This part is the beam of a quadcopter's short arm, between a swinging root and the pod that carries the motor.

Measured along the beam from the root's vertical pivot axis; the motor axis is at 300 mm:
- The root sleeve has a round bore of 30.2 mm, from a stop at -7 mm to its mouth at 49 mm, and is bonded on.
- Vertical pins of 6.92 mm cross the sleeve at 0 and 40 mm. The sleeve locates them.
- The pod clamps a 30 mm round from 212 to 260 mm. Two pegs, 3.2 mm across, point inward at 234 mm from above and below, and reach to 12.8 mm from the beam's axis.
- Two 3.2 mm leads and a 1.8 mm one run inside. A plug of 16 x 8 mm is drawn through before the pin at 40 mm goes in.
- Load: 36.5 N upward at the motor axis.
- Outdoor use, among trees that it should blend with.
- 1,000 a year.

Both neighbours grip a 30 mm round and the leads run inside, so this is a length of 30 mm tube. It is 6061-T6, sawn to 265 mm, drilled in a jig and painted in camouflage colours. It runs from the sleeve's stop at -7 mm to 258 mm, 2 mm short of the end of the pod's seat.

A 1 mm wall is enough. At the sleeve's mouth the moment is 36.5 N x 251 mm = 9.2 N m, and over a section modulus of 639 mm³ that gives 14 MPa. At the pin hole 40 mm out it would be about 21 MPa, even without the sleeve's help. The 28 mm bore passes the plug easily.

The two pin holes are 7.5 mm, through both walls. The pins are located by the sleeve, so the tube must clear them and not fight for their position. The peg holes are 3.5 mm, which leaves about 0.3 mm for the pegs to drop in as the pod closes. They keep the pod from twisting or sliding off.

The part in build123d (millimetres):

```python
"""Front tube."""

from build123d import *

FRONT_ARM = 300
TUBE_D = 30
TUBE_WALL = 1
SLEEVE_BACK = 9
SLEEVE_LIP = 2
LOCK_X = 40
TUBE_HOLE = 7.5
TUBE_END = -42
PEG_X = -66
PEG_HOLE = 3.5
length = FRONT_ARM

with BuildPart() as tube:
    with BuildSketch(Plane.YZ.offset(SLEEVE_LIP - SLEEVE_BACK)):
        Circle(TUBE_D / 2)
        Circle(TUBE_D / 2 - TUBE_WALL, mode=Mode.SUBTRACT)
    extrude(amount=length + TUBE_END + SLEEVE_BACK - SLEEVE_LIP)
    with Locations((0, 0), (LOCK_X, 0)):
        Hole(TUBE_HOLE / 2)
    with Locations((length + PEG_X, 0)):
        Hole(PEG_HOLE / 2)

result = tube.part
```
